Design the housing through which a launcher's head turns on its mast. It stands on the head's 2 mm base sheet, whose top face is the datum; the sheet has a 54 mm hole and six M4 screws come up through it on a 77 mm circle. Inside go two sealed ball bearings, 45 × 58 × 7 mm, the lower one resting on the sheet and the upper one ending 63 mm above it. Between 40 and 43 mm up, a motor bracket with a 65.2 mm ring takes its centre from the housing, which sets a gear mesh. The bearings carry about 190 N of weight and an estimated 15 N m of tilting moment. The head swings 33° in all, indoors. Yearly need: 800.

Three diameters must share one axis: both bearing seats and the outside that centres the bracket. That makes it a turned part, from thick 6061 tube, anodised.

Both seats are 57.99 mm and 7 mm deep, one at each end of the 63 mm length, with a 55 mm bore between them that leaves a 1.5 mm shoulder for each outer ring. The head's weight passes through the lower shoulder. The bearings' centres lie 56 mm apart, so 15 N m becomes 15 / 0.056 = 270 N on each, a light load for this size.

The body is 65 mm outside, 0.2 mm under the bracket's ring, and leaves 3.5 mm of wall round the seats. The flange is 88 mm across, so the screw circle keeps 3.5 mm of metal outside each thread. It is 7 mm thick, enough for 6 mm of M4 engagement from an 8 mm screw. Chamfers lead the bearings in.

The model, in CadQuery:

```python
"""Pan housing."""

import cadquery as cq

SHEET = 2
EDGE = 0.5
PRESS = 0.01
PAN_BEARING = (45, 58, 7)
HOUSING_D, HOUSING_FLANGE, HOUSING_FLANGE_T, HOUSING_TOP, HOUSING_PCD = 65, 88, 7, 65, 77

HOUSING_L = HOUSING_TOP - SHEET
SEAT_R = (PAN_BEARING[1] - PRESS) / 2
BORE_R = (PAN_BEARING[1] - 3) / 2

HOUSING = [
    # up the outside
    (HOUSING_FLANGE / 2 - EDGE, 0),
    (HOUSING_FLANGE / 2, EDGE),
    (HOUSING_FLANGE / 2, HOUSING_FLANGE_T - EDGE),
    (HOUSING_FLANGE / 2 - EDGE, HOUSING_FLANGE_T),
    (HOUSING_D / 2, HOUSING_FLANGE_T),
    (HOUSING_D / 2, HOUSING_L - EDGE),
    (HOUSING_D / 2 - EDGE, HOUSING_L),
    # down the bore, with a bearing seat at each end
    (SEAT_R + EDGE, HOUSING_L),
    (SEAT_R, HOUSING_L - EDGE),
    (SEAT_R, HOUSING_L - PAN_BEARING[2]),
    (BORE_R, HOUSING_L - PAN_BEARING[2]),
    (BORE_R, PAN_BEARING[2]),
    (SEAT_R, PAN_BEARING[2]),
    (SEAT_R, EDGE),
    (SEAT_R + EDGE, 0),
]

housing = cq.Workplane("XZ").polyline(HOUSING).close().revolve(360, (0, 0), (0, 1))

screws = (
    cq.Workplane("XY")
    .polarArray(HOUSING_PCD / 2, 0, 360, 6)
    .circle(4 / 2)
    .extrude(HOUSING_FLANGE_T)
)

result = housing.cut(screws)
```
